An operator moves the breaker with a crank on the end of a screw, often without looking. Design the piece that leads the crank onto the screw and supports both. Expect 200 N of side load at its mouth.

Datum is the front face of a steel channel's web, on the screw's axis; count forward. The screw's nose is 16.94 mm in diameter and ends at 27 mm. From 11 mm on it is a 14 mm square. The crank's head is 31.5 mm outside. Two M6 bolts, 28 mm to the left and right, clamp your piece to the web, with heads 10 mm over flats. The channel's flanges run 25 mm forward above and below, 35 mm apart and at full depth for 125 mm to each side, with inner bend radii of 4 mm at the web. From 12 mm on they are cut away for 13 mm to each side of the axis. Up to 40 mm in front of the web is free. Indoor use, 1,000 a year.

A mouth of 32 mm takes the crank's head with half a millimetre of play. It reaches 31 mm forward, 4 mm past the screw's nose, so the crank is centred before it meets the square. Farther in, the bore tapers down, and a 17 mm bore 9 mm long carries the nose.

Outside, the channel shapes it. Between the flanges the body is only 33 mm across; from 13 mm on, where they are cut away, it widens to 40 mm and gives the mouth a 4 mm wall. The waist lets a spanner's jaws onto the bolts, but the flanges stop its handle: 120 mm long, it swings about 13 degrees and needs 30. So a socket must pass the body. For these heads it is about 14 mm outside and needs 7 mm beside the bolt's axis. A 43 mm body would leave it only 6.5 mm; the 40 mm body leaves 8 mm. The foot is 5 mm thick and 78 mm wide, bevelled above and below to clear the channel's bends.

Turned from solid, most of the bar would become chips, and the flat foot would need milling as well. So I have it investment cast in steel, ream the nose's bore, drill the foot in a jig and zinc plate it.

CAD program (CadQuery, mm):

```python
"""Racking socket. Centres the crank. y = 0 lies on the channel."""

import cadquery as cq

SCREW_Z = 27
SOCKET_BOLTS, SOCKET_TOP, SOCKET_T = [(-28, SCREW_Z), (28, SCREW_Z)], 17.2, 5
JOURNAL_D = 17

plate = (
    cq.Workplane("XZ")
    .polyline([
        (25, -SOCKET_TOP), (39, -5), (39, 5), (25, SOCKET_TOP),
        (-25, SOCKET_TOP), (-39, 5), (-39, -5), (-25, -SOCKET_TOP),
    ])
    .close()
    .extrude(SOCKET_T)
    .edges("|Y and (>Z or <Z)").fillet(6)
    .edges("|Y and (>X or <X)").fillet(4)
)

barrel = (
    cq.Workplane("XY")
    .moveTo(0, 1 - SOCKET_T)
    .lineTo(17.1, 1 - SOCKET_T)
    .lineTo(17.1, -SOCKET_T)
    .lineTo(17, -SOCKET_T)
    .tangentArcPoint((16.5, -SOCKET_T - 0.5), relative=False)
    .lineTo(16.5, -12)
    .tangentArcPoint((17.5, -13), relative=False)
    .lineTo(20, -13)  # lets a socket pass to the bolts
    .lineTo(20, -30)
    .lineTo(19, -31)
    .lineTo(0, -31)
    .close()
    .revolve(360, (0, 0, 0), (0, 1, 0))
)

bore = (
    cq.Workplane("XY")
    .polyline([
        (0, 0), (JOURNAL_D / 2, 0), (JOURNAL_D / 2, -9), (13.5, -9),
        (16, -16), (16, -30), (17, -31), (0, -31),
    ])
    .close()
    .revolve(360, (0, 0, 0), (0, 1, 0))
    .edges("%CIRCLE")
    .edges(cq.selectors.RadiusNthSelector(1))
    .fillet(1)
)

socket = plate.union(barrel).cut(bore)

for side in (-1, 1):  # clears the channel's bends
    bend = (
        cq.Workplane("YZ")
        .polyline([(0, side * 14), (0, side * 18), (-4, side * 18)])
        .close()
        .extrude(40, both=True)
    )
    socket = socket.cut(bend)

bolts = (
    cq.Workplane("XZ")
    .pushPoints([(x, 0) for x, _ in SOCKET_BOLTS])
    .circle(6.6 / 2)
    .extrude(SOCKET_T)
)

result = socket.cut(bolts)
```
